This block turns a motor's spin into a sander's 5 mm orbit at 6000 rpm. From the shoulder of the motor's shaft downward, the shaft is 14 mm across for 15.5 mm, with a 5 x 12 mm key and an M5 thread in its end for a screw on an 18 x 4 mm washer; the pad's bearing, 28 mm outside, must sit 2.5 mm off that axis from 23.6 to 35.6 mm, and the pad's spindle rises through it to 21.1 mm. Pad, spindle and bearing weigh 173 g with their centre of mass 45 mm down, the guard leaves a 29 mm hole to 9 mm down, 54 mm between its screws to 14 mm down and 85 mm below that, the pad's face is at 44 mm, and pressing is up to 80 N; 300 a year.

Unbalanced, the pad would shake the tool with 0.173 kg x 2.5 mm x (628 rad/s)² = 170 N, twice the pressing force. So the block is its own counterweight. Steel makes that compact, and C45 mills well.

A weight on one level could cancel the force but would leave a rocking couple, because the pad lies below it. I use two discs: the lower, 48 mm across and 19 mm high, is shifted 2.5 mm away from the pad, and the upper, 38 mm across and 10 mm high, 5.7 mm toward it. With the bearing's pocket cut out, the block comes to about 430 g mm, equal and opposite to the pad's.

A 26 mm neck passes the guard's hole. The shaft's bore is reamed, with a broached keyway, and an end screw draws the block against the shoulder. The bearing's pocket has a circlip groove at its mouth, and a 24 mm relief above gives the screw's washer room.

The model, in FreeCAD:

```python
"""Eccentric."""

import FreeCAD as App
import Part
from FreeCAD import Vector

SLIP = 0.02
LEAD_IN = 0.4
SNUG = 0.005
SENSOR_END = -88
FRAME_PLATE = 10
SANDER_MOTOR_LENGTH = 42
MOTOR_PILOT_LENGTH = 2.5
SANDER_SEAT = 14
SANDER_SEAT_LENGTH = 16
SANDER_KEY_WIDTH, SANDER_KEY_IN_HUB = 5, 2.3  # DIN 6885 A
MOTOR_FACE = SENSOR_END - FRAME_PLATE - MOTOR_PILOT_LENGTH - 0.5 - SANDER_MOTOR_LENGTH
SKIRT_TOP = MOTOR_FACE - FRAME_PLATE
SKIRT_WALL = 3
THROW, WEIGHT_D, WEIGHT_SHIFT, CRANK_HUB, HUB_SHIFT, CRANK_NECK = 2.5, 48, -2.5, 38, 5.7, 26  # 5 mm orbit
PAD_SHOULDER = 2
CRANK_TOP = SKIRT_TOP - SKIRT_WALL - 1
CRANK_STEP, CRANK_END = CRANK_TOP - 10, CRANK_TOP - 29
NECK_TOP = MOTOR_FACE - 4  # the motor shaft's shoulder
SEAT_END = NECK_TOP - SANDER_SEAT_LENGTH
PAD_BEARING_OUTER, PAD_BEARING_WIDTH = 28, 12
BORE_CLIP_GROOVE, BORE_CLIP_GROOVE_WIDTH, BORE_CLIP_EDGE = 29.4, 1.3, 2.1  # DIN 472
PAD_BEARING_Z = CRANK_END + BORE_CLIP_EDGE + BORE_CLIP_GROOVE_WIDTH
PAD_BEARING_END = PAD_BEARING_Z + PAD_BEARING_WIDTH


def make_eccentric():
    """Keyed to the motor's shaft, and drawn against its shoulder by an end screw. The pad's bearing sits off the shaft's axis behind a circlip,
    and body and hub are shifted against each other to balance the pad's force and couple. The shaft's shoulder lies at z = -147, as z is counted from the robot's tool flange"""
    pocket = Vector(THROW, 0, CRANK_END)
    depth, relief = PAD_BEARING_END - CRANK_END, SEAT_END - CRANK_END

    neck = Part.makeCylinder(CRANK_NECK / 2, NECK_TOP - CRANK_TOP, Vector(0, 0, CRANK_TOP))
    hub = Part.makeCylinder(CRANK_HUB / 2, CRANK_TOP - CRANK_STEP, Vector(HUB_SHIFT, 0, CRANK_STEP))
    weight = Part.makeCylinder(WEIGHT_D / 2, CRANK_STEP - CRANK_END, Vector(WEIGHT_SHIFT, 0, CRANK_END))
    block = neck.multiFuse([hub, weight]).removeSplitter()

    cuts = [
        Part.makeCylinder(PAD_BEARING_OUTER / 2 + SNUG, depth, pocket),
        Part.makeCylinder(PAD_BEARING_OUTER / 2 - PAD_SHOULDER, relief, pocket),
        Part.makeCylinder(BORE_CLIP_GROOVE / 2, BORE_CLIP_GROOVE_WIDTH, pocket + Vector(0, 0, BORE_CLIP_EDGE)),
        Part.makeCylinder(SANDER_SEAT / 2, SANDER_SEAT_LENGTH, Vector(0, 0, SEAT_END)),
        Part.makeCone(SANDER_SEAT / 2, SANDER_SEAT / 2 + LEAD_IN, LEAD_IN, Vector(0, 0, NECK_TOP - LEAD_IN)),
        Part.makeBox(SANDER_SEAT / 2 + SANDER_KEY_IN_HUB, SANDER_KEY_WIDTH + SLIP, SANDER_SEAT_LENGTH,
                     Vector(0, -(SANDER_KEY_WIDTH + SLIP) / 2, SEAT_END)),
    ]
    for tool in cuts:
        block = block.cut(tool)
    return block.removeSplitter()


result = make_eccentric()
Part.show(result)
```
